Behind a robot's forearm bearing lies a dry chamber in which cables coil and uncoil. This part closes it at the back, round a sleeve that turns with the forearm.
- The housing ends in a flat ring, 190 mm outside, round a bore of 171.5 mm on the forearm's axis.
- The sleeve is 55 mm across and stands 12 mm out of that face. It turns ±200° at up to 430° a second.
- A shaft seal of 55 × 70 × 8 mm runs on it, and must sit true to the axis.
- The cables begin 3 mm inside the face.
- Behind the face, 48 mm are free up to the wire feeder.
- Outside there is grinding dust. The cover comes off whenever the cables are changed.

Everything here is round and about one axis, so I turn it from 6061 bar. Seal seat and spigot then come true to each other. At 0.21 m/s the seal is not stressed by speed, but an eccentric seat would let dust past its lip.

The spigot is 171.42 mm across, 0.08 under the bore, and only 2 mm high, so it stays clear of the cables. The flange is 5 mm thick and as wide as the housing.

The seal is 8 mm wide, more than the flange can hold. A hub therefore rises to 10 mm behind the face, with a conical foot, and the 70 mm seat is cut into it from behind. A floor with a 58 mm hole stops the seal and clears the sleeve by 1.5 mm.

Eight M4 screws on a 180 mm circle fit in the narrow ring between spigot and rim. The cover is painted, but spigot, joint face and seal seat are masked: a coat of 0.06 mm would more than fill the spigot's play of 0.04 mm a side, and would narrow the seat.

The model, in FreeCAD:

```python
"""Rear cover."""

import math

import FreeCAD as App
import Part
from FreeCAD import Vector


def polar(r, angle, centre=(0, 0)):
    return centre[0] + r * math.cos(math.radians(angle)), centre[1] + r * math.sin(math.radians(angle))


def ring_of(circle, count, first=0):
    return [polar(circle / 2, first + 360 * k / count) for k in range(count)]


def outline(profile):
    """The points of a profile of (radius, z, chamfer) in the XZ plane."""
    points = []
    for k, (r, z, *size) in enumerate(profile):
        here = Vector(r, 0, z)
        if not size:
            points.append(here)
            continue
        for i in (k - 1, (k + 1) % len(profile)):
            toward = Vector(profile[i][0], 0, profile[i][1]) - here
            points.append(here + toward.normalize() * size[0])
    return points


def spun(profile):
    """Revolves a profile of (radius, z, chamfer) about the Z axis."""
    points = outline(profile)
    face = Part.Face(Part.makePolygon(points + points[:1]))
    return face.revolve(Vector(0, 0, 0), Vector(0, 0, 1), 360)


CLEAR = {3: 3.4, 4: 4.5, 5: 5.5, 6: 6.6, 8: 9, 10: 11, 12: 13.5}  # ISO 273
PLAY = 0.04
DRUM = 190
J4_REAR_SEAL = (55, 70, 8)
CHAMBER_BORE = 171.5
REAR_COVER = [(29, 2), (29, -2), (J4_REAR_SEAL[1] / 2, -2), (J4_REAR_SEAL[1] / 2, -10, 0.5), (42, -10), (47, -5), (DRUM / 2, -5, 1), (DRUM / 2, 0), (CHAMBER_BORE / 2 - PLAY, 0), (CHAMBER_BORE / 2 - PLAY, 2, 0.5)]
REAR_COVER_SCREWS = {"spots": ring_of(180, 8, 22.5), "d": 4, "grip": 5}

cover = spun(REAR_COVER)

# Clearance holes, run 1 mm past both sides of the flange
d, grip = REAR_COVER_SCREWS["d"], REAR_COVER_SCREWS["grip"]
holes = [Part.makeCylinder(CLEAR[d] / 2, grip + 2, Vector(x, y, -grip - 1)) for x, y in REAR_COVER_SCREWS["spots"]]
cover = cover.cut(holes)

result = cover
Part.show(result)
```
